Air enters a disposable bottle valve through this lid, which takes a male Luer lock to ISO 80369-7 tightened at 0.1 N m. It closes a plastic cup, 20.4 mm outside; depths from the cup's rim are: a 15.4 mm bore with a snap groove 15.76 mm across at 2.8 to 3.1 mm, its upper flank at 45 degrees; a filter 15 by 0.5 mm with its top at 5.7 mm, which pushes up with 30 N and needs clamping round its edge; and four outside recesses, 6.4 mm deep, floored at a radius of 9 mm at the rim and 9.1 mm at the foot, with flanks parallel to two crossed diameters and 4.85 mm from them at the rim, 5.35 mm at the foot. No air may bypass the filter, and the yearly need is 20,000.

Snapping, sealing and clamping fall to one spigot. Its end reaches 5.75 mm down and nips the filter by 0.05 mm. Its bead is 15.84 mm across, 0.04 mm a side over the groove, and runs unbroken all round, so it keeps unfiltered air out as well as holding the lid. The lid's underside stops 0.3 mm above the cup's rim, so the bead clicks home first.

A round snap would spin under a Luer lock's torque. Four tapered tabs drop into the cup's recesses and key the lid.

The inlet follows the standard: 4.29 mm at the mouth, 6% taper, lugs 7.8 mm across. The bore runs 8.5 mm deep and opens into a chamber over the filter.

PP V0 is moulded here because the spigot can give inward as the 0.24 mm bead strips from the core, once the pin inside the spigot has drawn. Two jaws free the Luer lugs.

CAD program (build123d, mm):

```python
"""Valve lid. Z points up, and the cup's rim lies at Z = 29.6."""

from build123d import *

LUER_D, LUER_TAPER, LUER_LUGS, LUER_LUG_W = 4.29, 0.06, 7.8, 2.8  # female Luer lock, ISO 80369-7
CUP_Z = (20.5, 29.6)
LID_GAP = 0.3
LID_Z = CUP_Z[1] + LID_GAP  # the gap lets the bead click home before the lid lands
SNAP_Z = 27
SNAP = 0.24
SNAP_L = 1.5
SPIGOT_R = (6.3, 7.68)
TABS, TAB_Z, TAB_R = 4, 23.6, (10.2, 10.8)
TAB_FLANK = 5.8, 5  # a tab stands at 45 degrees; its flanks lie so far from the X and Y axes, at its tip and its root
RECESS_R = 9
LID_R, LID_EDGE_Z, LID_FLAT_R, LID_TOP, HUB_D, HUB_TOP = 10.9, 30.8, 6, 32.5, 5.8, 39.6
LUER_LUG_T = (0.5, 1.1)
LUER_LUG_TURN = 67.5
LUER_END = 31.1
FILTER_T = 0.5
FILTER_SQUEEZE = 0.05
FILTER_Z = 23.4


def outline(*points, rounds={}):
    """A closed outline in the open sketch; rounds gives corners, by their number, a radius."""
    Polygon(*points, align=None)
    for k, radius in rounds.items():
        fillet(vertices().sort_by_distance(points[k])[0], radius)


def wedge(widths, low, high, rounds={}):
    """An upright trapezoid in the open sketch, its corners counted from the lower left."""
    outline((-widths[0] / 2, low), (widths[0] / 2, low), (widths[1] / 2, high), (-widths[1] / 2, high), rounds=rounds)


def snap_bead(squeeze=0):
    """Section of the lid's bead, from its lead-in up over its 45 degree holding flank; with squeeze, of the cup's groove."""
    r, crest = SPIGOT_R[1], SPIGOT_R[1] + SNAP - squeeze
    return [(r, SNAP_Z - SNAP_L), (crest, SNAP_Z - SNAP - 0.3), (crest, SNAP_Z - SNAP + squeeze), (r, SNAP_Z)]


def corner_piece(section, flank, radius):
    """What lies of a revolved section beyond two like flanks, one along X and one along Y: a tab, or its recess."""
    with BuildPart() as piece:
        with BuildSketch(Plane.XZ):
            outline(*section)
        revolve(axis=Axis.Z)
        for plane in (Plane.XZ, Plane.YZ):
            with BuildSketch(plane):
                outline(*flank, (2 * LID_R, flank[-1][1]), (2 * LID_R, flank[0][1]), rounds={0: radius})
            extrude(amount=2 * LID_R, both=True, mode=Mode.INTERSECT)
    return piece.part


under, (inner, outer), hub = LID_Z, SPIGOT_R, HUB_D / 2
end, reach = FILTER_Z + FILTER_T - FILTER_SQUEEZE, LUER_LUGS / 2
tab = corner_piece([(RECESS_R + 0.2, TAB_Z), (TAB_R[0], TAB_Z), (TAB_R[1], under), (RECESS_R + 0.1, under)], list(zip(TAB_FLANK, (TAB_Z, under))), 0.6)
with BuildPart() as luer_lug:
    with BuildSketch(Plane.XZ):
        outline((hub - 0.3, HUB_TOP), (reach, HUB_TOP), (reach, HUB_TOP - LUER_LUG_T[0]), (hub - 0.3, HUB_TOP - LUER_LUG_T[1]))
    revolve(axis=Axis.Z)
    with BuildSketch():
        wedge((HUB_D - 0.4, LUER_LUG_W - 0.2), 0, reach)
    extrude(amount=HUB_TOP, mode=Mode.INTERSECT)
with BuildPart() as lid:
    with BuildSketch(Plane.XZ):  # female Luer lock
        outline((LUER_D / 2, HUB_TOP), (hub - 0.05, HUB_TOP), (hub + 0.05, LID_TOP), (LID_FLAT_R, LID_TOP),
                (LID_R, LID_EDGE_Z), (LID_R, under), (outer + 0.03, under), *snap_bead()[::-1], (outer - 0.15, end),
                (inner + 0.1, end), (inner, under + 0.6), ((LUER_D - LUER_TAPER * (HUB_TOP - LUER_END)) / 2, LUER_END),
                rounds={2: 0.8, 4: 0.4, 6: 0.3, 13: 0.8})
    revolve(axis=Axis.Z)
    with PolarLocations(0, TABS):
        add(tab)
    with PolarLocations(0, 2, start_angle=LUER_LUG_TURN):
        add(luer_lug.part)

result = lid.part
```
